- Side entry of a cryopump's vacuum vessel. The refrigerator goes in through it, and the drive and controller hang from its outer end.
- Datum: the neck axis and the seal face of the flange at its outer end.
- End flange: 108.2 mm socket, between 5 and 15 mm from the seal face.
- Vessel: a cylinder 206 mm outside with a 2 mm wall and a 104 mm side opening. Its axis crosses the neck's at right angles, 250 mm from the seal face.
- Rough vacuum port: a 27 mm round collar, radial, 68 mm from the seal face, square to both axes.
- Inside, a 96 mm copper station at about 80 K slides through and then stays. It needs at least 3 mm of vacuum round it. On one side a heater clamp and a sensor stand out to 51 mm from the axis; they must pass without touching.
- Loads: 1 bar from outside; allow 35 kg hanging 300 mm out from the vessel's wall.
- Quantity: 1,200 a year.

A 96 mm station with 3 mm round it needs a bore of at least 102 mm. I take 304L tube of 108 mm with a 2 mm wall: its 104 mm bore leaves 4 mm round the copper and 1 mm at the clamp and sensor, and matches the vessel's opening.

The wall equals the vessel's, so both edges of the weld take heat alike. It is also strong enough. 343 N at 300 mm is 103 N·m, and on the tube's 17,300 mm³ section modulus that gives 6 MPa.

The tube is sawn, and its inner end is milled to a saddle of 103 mm radius, so that it sits on the vessel all the way round. That makes it 142 mm long on the shortest line and 157 mm on the longest. The other end is square and stops in the flange's socket.

One 27.1 mm hole, 63 mm from the square end, takes the roughing collar. It is drilled in a jig, since its direction depends on the saddle.

CAD program (CadQuery, mm):

```python
"""Neck. z runs along its axis toward the vessel, from the tube's square end, 5 mm in from the flange's seal face."""

import cadquery as cq

NECK_Z = 251
ROUGH_Z = 319
INLET_Z = 501
VESSEL_R = 103
NECK_D, NECK_BORE, NECK_SEAT = 108, 104, 5
NECK_RISE = INLET_Z - NECK_Z - NECK_SEAT
PORT_D, PORT_DEPTH = 27.1, 5

vessel = (
    cq.Workplane("XZ", origin=(0, 0, NECK_RISE))
    .circle(VESSEL_R)
    .extrude(NECK_D, both=True)
)

port = (
    cq.Workplane("YZ", origin=(NECK_D / 2, 0, ROUGH_Z - NECK_Z - NECK_SEAT))
    .circle(PORT_D / 2)
    .extrude(-PORT_DEPTH)
)

neck = (
    cq.Workplane("XY")
    .circle(NECK_D / 2)
    .circle(NECK_BORE / 2)
    .extrude(NECK_RISE)
    .cut(vessel)
    .cut(port)
)

result = neck
```
